Small block that joins a robot's index finger to its bracket, so the finger can bend about x and swing about y. Both axes cross at the datum.

- Bracket: a slot from y -2.1 to 5.1, its floor at z -3.5 with 2 mm corner radii; the bracket's arms are 6.8 mm wide in x. A 3 x 14 mm pin along y turns in the bracket's bushes and must be fast in this block.
- Finger: two lugs with inner faces at x ±5.1. They turn on 3 mm shoulder screws, whose M2 threads are 3 mm long.
- Swing ±13.5°.
- Load: up to 282 N along z at the finger's axis.
- Needed: 200 a year, for dry indoor use.

Swinging decides the height. At the edge of the bracket's arm, 3.4 mm out, the underside drops 3.4 x tan 13.5° = 0.8 mm. With the block reaching 2.5 mm below the axis, about 0.1 mm stays free over the slot's floor. Its lower edges are rounded to 2 mm, since square ones would strike the slot's corner radii.

Length and width follow the gaps: 7 mm and 10 mm, with 0.1 mm of play on each face.

A height of 5 mm leaves only 1 mm of metal above and below the 3 mm pin, which is pressed in; below it, the rounded edges thin this outward from y 0 and y 3, to nothing 0.3 mm short of each end face. That, and the short M2 threads, is why I choose stainless 303 over aluminium; it also needs no coating. The 282 N acts at y 0. Even if only the metal within 1 mm of there held it, at least 0.7 mm thick, the shear on both sides of the pin would be 282 / (2 x 2 x 0.7) = 101 MPa; 303 yields in shear at about 110 MPa, and the rest of the length helps. One M2 hole runs through from side to side. The screws end 2 mm from the middle, 0.5 mm short of the pin. The block is milled, with both holes square to each other.

CAD program (build123d, mm):

```python
"""Index cross."""

from build123d import *

PRESS = 0.02  # the pin's seat is reamed so much under size
TONGUE_X = 5
CROSS = 2.5
CROSS_Y = (-2, 5)
SPREAD_PIN = (3, 14)
ARC = "arc"
CUT = Mode.SUBTRACT
X = Vector(1, 0, 0)
Y = Vector(0, 1, 0)


def outline(*points):
    """A closed sketch. (u, v) is a corner, (u, v, r) a rounded one, and (u, v, ARC) a point that an arc runs through."""
    with BuildSketch() as sketch:
        with BuildLine():
            for a, b, c in zip(points, points[1:] + points[:1], points[2:] + points[:2]):
                if ARC in b:
                    ThreePointArc(a[:2], b[:2], c[:2])
                elif ARC not in a:
                    Line(a[:2], b[:2])
        make_face()
        for u, v, radius in (p for p in points if len(p) == 3 and ARC not in p):
            fillet(sketch.vertices().sort_by_distance((u, v, 0))[0], radius)
    return sketch.sketch


def along_x(sketch, x0, x1, mode=Mode.ADD):
    """Extrudes a sketch drawn in y and z."""
    return extrude(Plane.YZ.offset(x0) * sketch, x1 - x0, dir=X, mode=mode)


def hole(d, at, way, depth, mode=CUT):
    with Locations(Plane(at, z_dir=way)):
        Cylinder(d / 2, depth, align=(Align.CENTER, Align.CENTER, Align.MIN), mode=mode)


def lead_in(d, at, way, size=0.3):
    """The chamfer or countersink at the mouth of a hole."""
    with Locations(Plane(at, z_dir=way)):
        Cone(d / 2 + size, d / 2, size, align=(Align.CENTER, Align.CENTER, Align.MIN), mode=CUT)


def reamed(d, at, way, depth, mouth=0.3):
    hole(d, at, way, depth)
    lead_in(d, at, way, mouth)


front, back = CROSS_Y
with BuildPart() as cross:
    along_x(outline((front, -CROSS, 2), (back, -CROSS, 2), (back, CROSS, 0.7), (front, CROSS, 0.7)), -TONGUE_X, TONGUE_X)
    hole(2, (-TONGUE_X, 0, 0), X, 2 * TONGUE_X)
    reamed(SPREAD_PIN[0] - PRESS, (0, front, 0), Y, back - front, 0.2)

result = cross.part
```
